This tube joins a pipette's head to its handle, lets the head turn, and guides the rod that drives the pistons. Heights are from the underside of the head's plastic hub.

- Hub, which must hold the tube for good: bore 8.44 mm up to 3.8 mm, 8.94 mm up to 14 mm, then at least 10.1 mm; it ends at 21.5 mm.
- Nut that holds the tube up: lip with a 10.2 mm hole, top face at 23.25 mm; 12.2 mm bore above.
- Handle's bearing: 8.5 mm bore from 26 to 46 mm. An 8.5 × 1.5 mm O-ring below it should be squeezed about 17% to give friction.
- Rod: 4.48 mm shank, 6.98 mm head that travels between 24 and 45.9 mm. A 6.7 mm spring under the head needs at least 17 mm at the lowest position.

The rod must run without perceptible tilt. Pressing on tips pushes up with at most 121 N; ejecting them pulls down with 70 N. Steam, 121 °C. 10,000 a year.

Concentric bores and a close journal call for turning. Brass C360 cuts cleanly, and nickel plating protects it from steam.

The foot has a knurled 8.5 mm seat, 4 mm long, for the melted plastic to grip. A plain 9 mm seat up to 14 mm aligns the tube in the hub. The body is then 10 mm and passes the nut's lip.

A 12 × 1.5 mm collar rests on that lip. It leaves 1.25 mm to the bearing, which squeezes the 1.5 mm O-ring by 17%. The journal is 8.46 mm, with 0.04 mm of play over 20 mm of bearing.

Inside, a 7 mm bore guides the rod's head and a 4.5 mm hole, 3 mm long, guides its shank, each with 0.02 mm of play. The step between them seats the spring and leaves it 21 mm at the lowest position. The wall round the 7 mm bore is still 0.73 mm at the journal. Journal, collar and both bores are cut in one chucking, so they share an axis.

The part in CadQuery (millimetres):

```python
"""Neck."""

import cadquery as cq

NECK_Z, NECK_L, NECK_D, NECK_SEATS = 79, 46, 10, [(8.5, 4), (9, 14)]  # seats: diameter, up to
NECK_BORE = 7
GUIDE_D = 4.5
GUIDE_L = 3
COLLAR_Z = 110
COLLAR_H = 4.5
HANDLE_Z = COLLAR_Z + COLLAR_H
COUPLING_NOSE = 9.5
SWIVEL_BORE, THRUST_D, THRUST_T = 8.5, 12, 1.5
JOURNAL_D = SWIVEL_BORE - 0.04
RING_GAP = 1.25
THRUST_DEPTH = COUPLING_NOSE + RING_GAP + THRUST_T
THRUST_Z = HANDLE_Z - THRUST_DEPTH - NECK_Z

(knurl, knurl_top), (seat, seat_top) = [(d / 2, top) for d, top in NECK_SEATS]

result = (
    cq.Workplane("XZ")
    .polyline([
        (0, 0),
        (knurl - 0.3, 0),
        (knurl, 0.5),
        (knurl, knurl_top),
        (seat, knurl_top + 0.5),
        (seat, seat_top),
        (NECK_D / 2, seat_top),
        (NECK_D / 2, THRUST_Z),
        (0, THRUST_Z),
    ])
    .close()
    .revolve(360, (0, 0, 0), (0, 1, 0))
    .faces(">Z").workplane()
    .circle(THRUST_D / 2).extrude(THRUST_T)
    .faces(">Z").workplane()
    .circle(JOURNAL_D / 2).extrude(NECK_L - THRUST_Z - THRUST_T)
    .faces(">Z").edges().chamfer(0.3)
    .faces(">Z").workplane()
    .cboreHole(GUIDE_D, NECK_BORE, NECK_L - GUIDE_L)
)
```
